Job: a step inside the case at the seam between an end cap and the removable cover. It is joined permanently to the cap, and the cover rests on it and is screwed to it. The same piece must serve the front and the rear cap, so 2,000 are needed a year.

Take the seam as x = 0, with the cap at negative x, y from mid-width and z from the case's underside. Cap and cover are both 237 mm wide inside, with the inside of their top at z 265. The front cap's top is flat inside for only 6 mm from the seam, then falls at 30°; its sides are flat. The cover's M3 screws come at x 10: on each side at z 126 and 227.5, on top at y ±53.2. Rails along the base reach up to z 33. The only load is the cover and hands leaning on it.

The cap's short flat top decides the shape. The hoop is a U of 2 mm 5052, 237 mm wide, that reaches only 5 mm under the cap. On each side a tab widens this lap to 16 mm over a height of 210 mm, and there the spot welds go. The tabs stop at z 245, below the sloping nose, so one piece fits both caps.

Towards the cover it reaches 20 mm, which puts the screws in the middle of the lip. Six 4.2 mm holes take pressed-in M3 nuts, as 2 mm of sheet would give an M3 screw only four threads.

It is laser cut and bent. The legs are 230 mm deep, so with plain 90° bends the first would come within 5 mm of the ram's centre line. Each corner is bent in two hits, 15° and then 75°. The legs end at z 35, 2 mm above the rails.

The model, in CadQuery:

```python
"""Hoop. The step under each end of the cover; x = 0 is the seam."""

from math import cos, radians, sin
import cadquery as cq

SIDES = (-1, 1)

WIDTH = 241
HEIGHT = 267
HALF = WIDTH / 2
T = 2
BEND_R = 2
OUTER_R = BEND_R + T
LAST_HIT, FACET = 75, 5.7  # corners of cover and hoops
HOOP_Z, HOOP_LIP, HOOP_TOP_LAP, HOOP_LAP = (35, 245), 20, 5, 16
HIGH_ROWS = (126, 227.5)
INSET = 10
CLINCH = {"M3": (4.2, 6.3, 1.5), "M4": (5.4, 7.9, 2)}  # shank, body, height
TOP_ROWS = 106.4


def deep_channel(width, height, length):
    """An upturned U whose corners are bent in two hits, so that the first leg clears the brake's ram."""
    half = [(width / 2, -height), (width / 2, -FACET * sin(radians(LAST_HIT))), (width / 2 - FACET * cos(radians(LAST_HIT)), 0)]
    return (
        cq.Workplane("YZ", origin=(-length / 2, 0, 0))
        .polyline(half + [(-y, z) for y, z in reversed(half)])
        .close()
        .extrude(length)
        .edges("|X and (not <Z)")
        .fillet(OUTER_R)
        .faces("|X or <Z")
        .shell(-T, kind="intersection")
    )


channel = deep_channel(WIDTH - 2 * T, HEIGHT - T - HOOP_Z[0], HOOP_LIP + HOOP_TOP_LAP).translate(
    ((HOOP_LIP - HOOP_TOP_LAP) / 2, 0, HEIGHT - T)
)
laps = (
    cq.Workplane("XY", origin=(0, 0, HOOP_Z[0]))
    .pushPoints([(-HOOP_LAP / 2, s * (HALF - 1.5 * T)) for s in SIDES])
    .box(HOOP_LAP, T, HOOP_Z[1] - HOOP_Z[0], centered=(True, True, False))
)
side_holes = (
    cq.Workplane("XZ", origin=(0, HALF, 0))
    .pushPoints([(INSET, z) for z in HIGH_ROWS])
    .circle(CLINCH["M3"][0] / 2)
    .extrude(WIDTH)
)
top_holes = (
    cq.Workplane("XY", origin=(0, 0, HEIGHT))
    .pushPoints([(INSET, s * TOP_ROWS / 2) for s in SIDES])
    .circle(CLINCH["M3"][0] / 2)
    .extrude(-2 * T)
)

result = channel.union(laps).cut(side_holes).cut(top_holes)
```
